We need a bracket that hangs one gearmotor under a classroom robot's 3 mm deck plate. Take the axle as datum: the deck's underside is 27 mm above it and the floor 50 mm below.

The gearmotor slides in from outside. Its body is 35 wide x 36 high with R6 corners, centred on the axle; its flange, 40 x 38 x 4, stays outside on your seating face, flush with the deck's edge. Its two ear holes are 24.25 mm either side of the axle, at axle height. The deck has two holes, 63 apart along the edge with the axle midway, and 16.5 in from the edge.

All four joints use 8-32 x 12.7 mm screws and star nuts 3.7 high. Pupils tighten them with a nut driver that needs 13.2 mm of room. The wheel pushes up with 55 N, 26.5 mm outside the seating face. 800 a year.

The bracket is an angle, 81 x 56 x 25 mm, printed in PETG. It prints on its outer face, so the flange and gussets rise without support and the motor gets a flat seat.

The window leaves 0.6 mm round the body. Wall and flange are both 5 mm. The 55 N pulls 55 × 26.5/16.5 = 88 N through the two deck screws and bends the flange at the wall with 88 × 11.5 = 1.0 N m, about 3 MPa over its 81 mm. That is low enough even across printed layers. A hollow 3.5 mm gusset at each end keeps the angle square.

The motor's flange, the wall and the nut add up to 12.7 mm, exactly the screw's length, so the ear nuts are sunk 0.9 mm and the screws reach right through. The gussets stand 5.5 mm from the deck screws' axes, less than the driver's 6.6 mm radius, and are relieved there.

The part in build123d (millimetres):

```python
"""Motor mount: origin on the axle, outer face on z = 0, y up, z inward."""

from build123d import *

PLATE_Z = 77
UNC_HOLE = 4.5
NUT_DRIVER_D = 13.2  # room for an 11/32 in socket
LEAD_IN = 0.4
WHEEL_D = 100
AXLE_Z = WHEEL_D / 2
BRACKET_T = 5
MOUNT_L, MOUNT_H, MOUNT_W, MOUNT_R = 81, 56, 25, 25
GUSSET_R, GUSSET_T = 27, 3.5
MOUNT_HOLES, MOUNT_HOLE_IN = 63, 16.5
UNIT_PLAY = 0.6
NUT_SEAT_D = 11
NUT_SEAT = 0.9
MOTOR_EARS = 48.5
BODY_W = 35
BODY_H = 36
BODY_R = 6
UP = (Align.CENTER, Align.CENTER, Align.MIN)
DOWN = (Align.CENTER, Align.CENTER, Align.MAX)
length = MOUNT_L
height = MOUNT_H
width = MOUNT_W
corner_r = MOUNT_R
top = PLATE_Z - AXLE_Z
unit = (BODY_W, BODY_H, BODY_R)
ears = MOTOR_EARS
holes = MOUNT_HOLES
hole_in = MOUNT_HOLE_IN

with BuildPart() as mount:
    with BuildSketch() as wall:
        with Locations((0, top - height / 2)):
            Rectangle(length, height)
        fillet(wall.vertices().group_by(Axis.Y)[0], corner_r)
        RectangleRounded(unit[0] + 2 * UNIT_PLAY, unit[1] + 2 * UNIT_PLAY, unit[2] + UNIT_PLAY, mode=Mode.SUBTRACT)
        with GridLocations(ears, 0, 2, 1):
            Circle(UNC_HOLE / 2, mode=Mode.SUBTRACT)
    extrude(amount=BRACKET_T)
    chamfer(mount.faces().sort_by(Axis.Z)[0].inner_wires().sort_by(SortBy.LENGTH)[-1].edges(), LEAD_IN)
    # The nuts are sunk so that the screws reach right through them
    with Locations((0, 0, BRACKET_T)), GridLocations(ears, 0, 2, 1):
        Cylinder(NUT_SEAT_D / 2, NUT_SEAT, align=DOWN, mode=Mode.SUBTRACT)
    with Locations((0, top - BRACKET_T / 2)):
        Box(length, BRACKET_T, width, align=UP)
    # A hollow gusset at each end
    with BuildSketch(Plane.YZ.offset(-length / 2), Plane.YZ.offset(length / 2 - GUSSET_T)):
        with Locations((top - BRACKET_T, BRACKET_T)):
            Rectangle(GUSSET_R - 1, width - BRACKET_T, align=(Align.MAX, Align.MIN))
        with Locations((top - BRACKET_T - GUSSET_R, BRACKET_T + GUSSET_R)):
            Circle(GUSSET_R, mode=Mode.SUBTRACT)
    extrude(amount=GUSSET_T)
    with BuildSketch(Plane.XZ.offset(-top)):
        with Locations((-holes / 2, hole_in), (holes / 2, hole_in)):
            Circle(UNC_HOLE / 2)
    extrude(amount=BRACKET_T, mode=Mode.SUBTRACT)
    # The gussets are relieved where a nut driver passes
    with BuildSketch(Plane.XZ.offset(BRACKET_T - top)):
        with Locations((-holes / 2, hole_in), (holes / 2, hole_in)):
            Circle(NUT_DRIVER_D / 2)
    extrude(amount=GUSSET_R, mode=Mode.SUBTRACT)

result = mount.part
```
